This piece fills the front frame of a server drive tray and houses its release button. Use x from centre, y from the front face and z from mid-height, in mm.

The steel frame is open from x = -51 to 51 and z = -12.5 to 12.5, but left of x = -45.4 a welded tab hangs down to z = 11.55. Its front edge is at y = 8.7, but at y = 5.6 right of x = 46.4, and a 0.8 web with 0.15 foil behind it stands at y = 17.4. Web and foil need clamping together. The foil's spring fingers, 5 wide, come forward through the web to y = 11.5, beyond z = ±10: eight above and eight below, 10.9 apart from x = -39.1. Leave them room to flex. The honeycomb in web and foil is centred at x = 11; keep its air path open.

The button is 16.2 x 18.6, centred at x = -32.5, and travels 2.8 under up to 12 N. Behind it a latch, 5 high, slides 2.4 sideways and reaches x = -17.4. Each has a 4 diameter coil, 5.9 long as fitted. Two light guides, 1.1 x 2.2, end at x = -47.6, z = ±5.2.

A lever covers the front from x = -23 rightward and pivots at x = 47, y = 8.5. Plastics must be V-0. Make 200,000 a year.

Button guides, latch channel, air duct and light windows in one piece call for an injection moulding. PC-ABS V0 meets the fire rule and is tough enough for snaps and stakes.

The housing stands forward on the left and its flank slants away from the lever. Behind it a plug fills the frame with two decks and three posts, leaving an open duct between them. The rear wall repeats the honeycomb.

Two sleeves, 9.9 long, guide the button's pins; their bores taper from 2.69 at the front to 2.48 at the back. Their front faces at y = 4.3 end its 2.8 stroke. A peg centres the button's coil, and a pocket seats the latch's.

Each light window is 0.4 larger than its guide, with a funnel behind that leads the tip in during blind assembly.

Six 1.5 stakes pass through web and foil and are headed to 2.8, so they clamp the stack without screws. Walls are drafted for release.

The part in CadQuery (millimetres):

```python
"""Bezel body."""

from math import cos, radians, sqrt, tan
import cadquery as cq

BIG_W = 101.6
SHEET, BEND_R = 0.8, 0.8
INNER = BIG_W / 2 + 0.2
OUTER = INNER + SHEET
HALF = 13.3
BEND_Z = HALF - SHEET - BEND_R
BOX_FRONT = 8.5
BOX_REAR = 18.2
WEB_Y = BOX_REAR - SHEET
WELD_GAP = 0.15
FOIL, PROUD = 0.15, 1
MID = HALF + PROUD
FINGER_X, FINGER_PITCH, FINGER_COUNT = -39.1, 10.9, 8
FINGERS = [FINGER_X + FINGER_PITCH * i for i in range(FINGER_COUNT)]
NOTCH_W = 5.8
NOTCH_Y = 11
LEG_Z = BEND_Z - 2 * SHEET - 0.05
VENT_FLATS, VENT_PITCH, VENT_X, VENT_COUNT = 4.3, 5.2, 11, 11  # hexagons, under 5 across their corners
PIPE_T = 1.1
PIPE_W = 2.2
PIPE_Z = (5.2, 1.8)
LIGHT_X, LIGHT_Z, LIGHT_Y = -47.6, PIPE_Z[0], 0.3
BEZEL, PLUG, DUCT = 13, HALF - SHEET - 0.15, 10.3
HEAD_X = (-24.5, -19.8)  # the housing's slanted flank, at the front and at the frame
PANEL_X, PANEL_HALF = (-50.3, -44.2), 10.5
WELL_X, WELL_HALF, WELL_Y = -41, 9.6, 7
POSTS, POST_W = (-43, -21.2, 41), 1.6
CHANNEL, DUCT_Y, CHAMBER_Y = 2.7, WEB_Y - 1.3, 2.8
STAKE_D = 1.5
STAKE_HEAD = (2.8, 0.5)
STAKES = [(x, side * z) for side in (1, -1) for x, z in ((FINGERS[0], CHANNEL + POST_W / 2 + 0.1), (POSTS[1], 7), (POSTS[2], 7))]
BUTTON_X = (-40.6, -24.4)
BUTTON_T = 1.5
BUTTON_MID = sum(BUTTON_X) / 2
STROKE = 2.8
LEG_X = BUTTON_MID - 5
LEG_W = 3.8
GUIDE_D, GUIDE_PLAY, GUIDE_Z, GUIDE_Y, SLEEVE = 2.5, 0.25, 6, (BUTTON_T + STROKE, 14.2), 5
WEDGE_X = (BUTTON_MID - 0.8, BUTTON_MID + 4)
COIL_D = 4
COIL_WIRE = 0.35
COIL_FITTED = 5.9
COIL_PEG, COIL_SEAT, SEAT_X = COIL_D - 2 * COIL_WIRE - 0.5, COIL_D + 0.4, POSTS[0] + 0.3
LATCH_X = (SEAT_X + COIL_FITTED, -20.4)
LATCH_Y = (BOX_FRONT + 0.1, WEB_Y - 0.2)
COIL_Y = sum(LATCH_Y) / 2
PIVOT_X = 47
PIVOT_Y = 8.5
EAR_Y = 5.6
HUB_R = 2.4
NECK_X = (PIVOT_X - 4, PIVOT_X - 0.7)


def across(y):
    """The plane at depth y, with the tray's x and z as its axes; its normal points to the front."""
    return cq.Workplane("XZ", origin=(0, y, 0))


def block(xs, zs, y0, y1, draft=0.6):
    """A block of this size at y0 that tapers toward y1."""
    width, height = abs(xs[1] - xs[0]), abs(zs[1] - zs[0])
    inset = 2 * abs(y1 - y0) * tan(radians(draft))
    return (
        across(y0)
        .center(sum(xs) / 2, sum(zs) / 2)
        .rect(width, height)
        .workplane(offset=y0 - y1)
        .rect(width - inset, height - inset)
        .loft(ruled=True)
    )


def both(shape):
    """A shape and its twin under the middle plane."""
    return shape.union(shape.mirror("XY"))


def around(middle, size):
    return middle - size / 2, middle + size / 2


def vents(y0, y1):
    """A honeycomb of four rows, alike in the body's rear wall, the web and the shield; it passes more air than the lever's windows."""
    centres = []
    for row in range(4):
        count = VENT_COUNT - row % 2
        z = (row - 1.5) * VENT_PITCH * cos(radians(30))
        centres += [(z, VENT_X + (i - (count - 1) / 2) * VENT_PITCH) for i in range(count)]
    return (
        cq.Workplane("ZX", origin=(0, y0, 0))
        .pushPoints(centres)
        .polygon(6, VENT_FLATS / cos(radians(30)))
        .extrude(y1 - y0)
    )


def duct():
    return block((HEAD_X[1], POSTS[2] - POST_W / 2 + 0.4), around(0, 2 * DUCT + 0.9), BOX_FRONT, DUCT_Y, 3)


def knuckle_room():
    return block((NECK_X[0] - 0.2, PIVOT_X + HUB_R + 0.3), around(0, 2 * MID), BOX_FRONT, PIVOT_Y + HUB_R + 0.4, 3)


def pipe_chamber():
    """The room round the light pipe, with a funnel that leads each tip into its window."""
    room = block((-INNER + 0.6, POSTS[0] - POST_W / 2), (-DUCT, DUCT), WEB_Y, CHAMBER_Y)
    for z in (LIGHT_Z, -LIGHT_Z):
        room = room.union(block(around(LIGHT_X, PIPE_T + 2.6), around(z, PIPE_W + 2.6), CHAMBER_Y, 1, 32))
    return room


def guides(d):
    """Two rods from the button's back to the end of their sleeves; pins and bores have the same draft, so the play is even."""
    return (
        cq.Workplane("ZX", origin=(0, BUTTON_T, 0))
        .pushPoints([(GUIDE_Z, BUTTON_MID), (-GUIDE_Z, BUTTON_MID)])
        .circle(d / 2)
        .extrude(GUIDE_Y[1] - BUTTON_T, taper=0.6)
    )


(_, left1), (middle0, _), (_, right1) = (around(x, POST_W) for x in POSTS)
pocket = CHANNEL + POST_W + 0.1, DUCT + 0.3  # for the button's barbs

# Button housing, with its status panel
body = (
    cq.Workplane("XY", origin=(0, 0, -BEZEL))
    .polyline([(-OUTER, 0), (HEAD_X[0], 0), (HEAD_X[1], BOX_FRONT), (-OUTER, BOX_FRONT)])
    .close()
    .extrude(2 * BEZEL)
    .intersect(block((-OUTER, 0), (-BEZEL, BEZEL), BOX_FRONT, 0, 1))
)
body = body.edges("not >Y").fillet(0.5)
body = body.cut(block(PANEL_X, (-PANEL_HALF, PANEL_HALF), 0, LIGHT_Y, 10))

# Plug that fills the steel channel: two decks and three posts
body = body.union(block(around(0, 2 * INNER - 0.6), (-PLUG, PLUG), BOX_FRONT, WEB_Y))
body = body.faces(">Y").edges("<Z or >Z").chamfer(0.6)
body = body.cut(
    across(BOX_FRONT)
    .rarray(2 * OUTER, 2 * PLUG, 2, 2)
    .polygon(4, 2.4 * sqrt(2))
    .extrude(BOX_FRONT - BOX_REAR)
)
body = body.union(block((PIVOT_X + HUB_R + 0.3, INNER - 0.3), around(0, 2 * DUCT + 2.6), BOX_FRONT, EAR_Y + 0.2))
for xs, zs in [((-OUTER, -INNER + 1), (-DUCT, DUCT)), ((right1, OUTER), (-DUCT, DUCT)),
               ((left1, middle0), pocket), ((left1, middle0), [-z for z in pocket]),
               ((left1, HEAD_X[1] + 0.8), around(0, 2 * CHANNEL + 0.1)), ((-OUTER, FINGERS[0]), (PLUG - SHEET - WELD_GAP - 0.1, MID))]:
    body = body.cut(block(xs, zs, WEB_Y, BOX_FRONT))
for x in FINGERS:
    body = body.cut(both(block(around(x, NOTCH_W), (LEG_Z, MID), WEB_Y, NOTCH_Y)))
body = body.cut(block((SEAT_X, LATCH_X[0]), around(0, COIL_SEAT), WEB_Y, COIL_Y - COIL_SEAT / 2))
body = body.cut(duct()).cut(pipe_chamber()).cut(knuckle_room())
body = body.cut(vents(DUCT_Y, WEB_Y))
for z in (LIGHT_Z, -LIGHT_Z):
    body = body.cut(block(around(LIGHT_X, PIPE_T + 0.4), around(z, PIPE_W + 0.4), 0, 2))

# Well for the button, open to the right, with slots for its wedge and legs
well = block((WELL_X, 0), (-WELL_HALF, WELL_HALF), 0, BOX_FRONT)
body = body.cut(block((WELL_X, 0), (-WELL_HALF, WELL_HALF), 0, WELL_Y))
body = body.cut(block((WEDGE_X[0] - 0.3, WEDGE_X[1] + 0.3), (-1.2, 1.2), WELL_Y, BOX_FRONT))
legs = both(block(around(LEG_X, LEG_W + 0.6), (WELL_HALF - 2.4, MID), WELL_Y, BOX_FRONT))
body = body.cut(legs.intersect(well))

# Two long sleeves that guide the button and end its stroke, and the peg for its spring
for ys in ((WELL_Y, GUIDE_Y[0]), (BOX_FRONT, GUIDE_Y[1])):
    body = body.union(both(block(around(BUTTON_MID, SLEEVE), around(GUIDE_Z, SLEEVE), *ys)))
body = body.cut(guides(GUIDE_D + GUIDE_PLAY))
body = body.union(
    across(WELL_Y).center(LEG_X, 0).circle(COIL_PEG / 2).extrude(COIL_FITTED - STROKE - 0.4, taper=3)
)

# Heat stakes through the web and the shield, drawn as headed; they are moulded as straight pegs 2.7 long
grip = SHEET + FOIL
body = body.union(across(WEB_Y).pushPoints(STAKES).circle(STAKE_D / 2).extrude(-grip))
body = body.union(across(WEB_Y + grip).pushPoints(STAKES).circle(STAKE_HEAD[0] / 2).extrude(-STAKE_HEAD[1]))

result = body
```
